Left end plate of the guard round a mower's silencer.

- Datum: floor under the sprocket axis; x ahead, y left, z up.
- Bolts to the chassis's upright tail plate, rear face at x -85, with two M8 bolts at y 220, z 245 and 295.
- A slotted back sheet butts against the cheek at y 197. Its outer line runs (-140, 432), (-200, 380), (-226, 300), (-230, 236) in x and z.
- A bar for hanging chains butts at the same y: x -263 to -225, z 204 to 208. The chains' M6 rod lies on it at (-244, 211) and is held by a nut outside the cheek.
- The silencer ends at y 185.
- A push of 1 kN from behind is shared with the right cheek.
- Heat, stones, rain.
- 120 a year.

The cheek has to hold the back sheet's curve, carry the chain rod and reach the bolts 20 mm further out. One 3 mm S235 sheet with a single bend does all three, laser-cut first.

Its outline stands about 5 to 15 mm outside the back sheet, so there is a ledge for a fillet weld. At the bottom a small tongue runs back past the chain bar, with a 6.6 mm hole for the rod.

The flange turns outward, away from the silencer, where a spanner reaches the bolts. It is 90 mm long and reaches y 235. Half the push, 500 N, acts 21.5 mm from the bolts, where their two 9 mm holes leave 72 mm of the flange: 500 × 21.5 / (72 × 3² / 6) = 100 MPa, well under S235's 235. Above and below the flange the front edge is set back 8 mm, so the bend runs out freely.

The model, in OpenSCAD:

```openscad
// Tail cheek left.
//
// The origin lies on the cheek's inner face, at x -244, y 197, z 208 from the brief's datum; the axes point the same way.

$fn = 96;
eps = 0.01;

// clearance holes
CLEAR_6 = 6.6;
CLEAR_8 = 9;

TAIL_X = -85;
TAIL_Y = 200;
TAIL_T = 3;
TAIL_BOLTS = [[220, 245], [220, 295]];
TAIL_CURTAIN = [-244, 208];
CURTAIN_ROD_D = 6;
TAIL_ROD = [TAIL_CURTAIN[0], TAIL_CURTAIN[1] + CURTAIN_ROD_D / 2];

front = TAIL_X - 2 * TAIL_T;
fold = [[front, TAIL_BOLTS[0][1] - 20], [front, TAIL_BOLTS[1][1] + 20]];
leg = 32;

function unit(v) = v / norm(v);

function arc(centre, r, start, sweep, steps) =
    [for (i = [0:steps]) let (a = start + sweep * i / steps) centre + r * [cos(a), sin(a)]];

// The rounded corner p on the way from one point to the next.
function rounded(from, p, to, r) =
    let (
        back = unit(from - p),
        on = unit(to - p),
        half = acos(back * on) / 2,
        centre = p + unit(back + on) * r / sin(half),
        start = p + back * r / tan(half) - centre,
        turn = on[0] * back[1] - on[1] * back[0] > 0 ? 1 : -1
    )
    arc(centre, r, atan2(start[1], start[0]), turn * (180 - 2 * half), 24);

// A counterclockwise arc from a through m to b.
function arc_through(a, m, b) =
    let (
        u = m - a,
        v = b - a,
        d = 2 * (u[0] * v[1] - u[1] * v[0]),
        c = [v[1] * (u * u) - u[1] * (v * v), u[0] * (v * v) - v[0] * (u * u)] / d,
        start = atan2(-c[1], -c[0]),
        end = atan2(v[1] - c[1], v[0] - c[0])
    )
    arc(a + c, norm(c), start, end > start ? end - start : end - start + 360, 96);

module outline() {
    top_fold = [front - 8, fold[1][1]];
    top_front = [front - 8, 440];
    back_top = [-237, 228];
    back_upper = [-264, 222];
    back_lower = [-264, 199];
    low_front = [front - 8, 199];
    low_fold = [front - 8, fold[0][1]];

    polygon(concat(
        fold,
        rounded(fold[1], top_fold, top_front, 3),
        rounded(top_fold, top_front, [-135, 440], 8),
        arc_through([-135, 440], [-214, 368], back_top),
        rounded(back_top, back_upper, back_lower, 6),
        rounded(back_upper, back_lower, low_front, 6),
        rounded(back_lower, low_front, low_fold, 8),
        rounded(low_front, low_fold, fold[0], 3)
    ));
}

// A bend and its leg, with a root that reaches into the sheet.
module flange() {
    translate([front, fold[1][1], 0])
        rotate([90, 0, 0])
            linear_extrude(fold[1][1] - fold[0][1]) {
                translate([-1, 0])
                    square([1, TAIL_T]);
                intersection() {
                    translate([0, 2 * TAIL_T])
                        difference() {
                            circle(2 * TAIL_T);
                            circle(TAIL_T);
                        }
                    square(2 * TAIL_T);
                }
                translate([TAIL_T, 2 * TAIL_T])
                    square([TAIL_T, leg]);
            }
}

// The cheek lies flat here, with its flange upwards.
module cheek() {
    difference() {
        union() {
            linear_extrude(TAIL_T)
                difference() {
                    outline();
                    translate(TAIL_ROD)
                        circle(d = CLEAR_6);
                }
            flange();
        }
        for (p = TAIL_BOLTS)
            translate([TAIL_X - TAIL_T - eps, p[1], p[0] - TAIL_Y + TAIL_T])
                rotate([0, 90, 0])
                    cylinder(d = CLEAR_8, h = TAIL_T + 2 * eps);
    }
}

module tail_cheek_right() {
    rotate([90, 0, 0])
        translate([-TAIL_CURTAIN[0], -TAIL_CURTAIN[1], 0])
            cheek();
}

module tail_cheek_left() {
    mirror([0, 1, 0])
        tail_cheek_right();
}

tail_cheek_left();
```
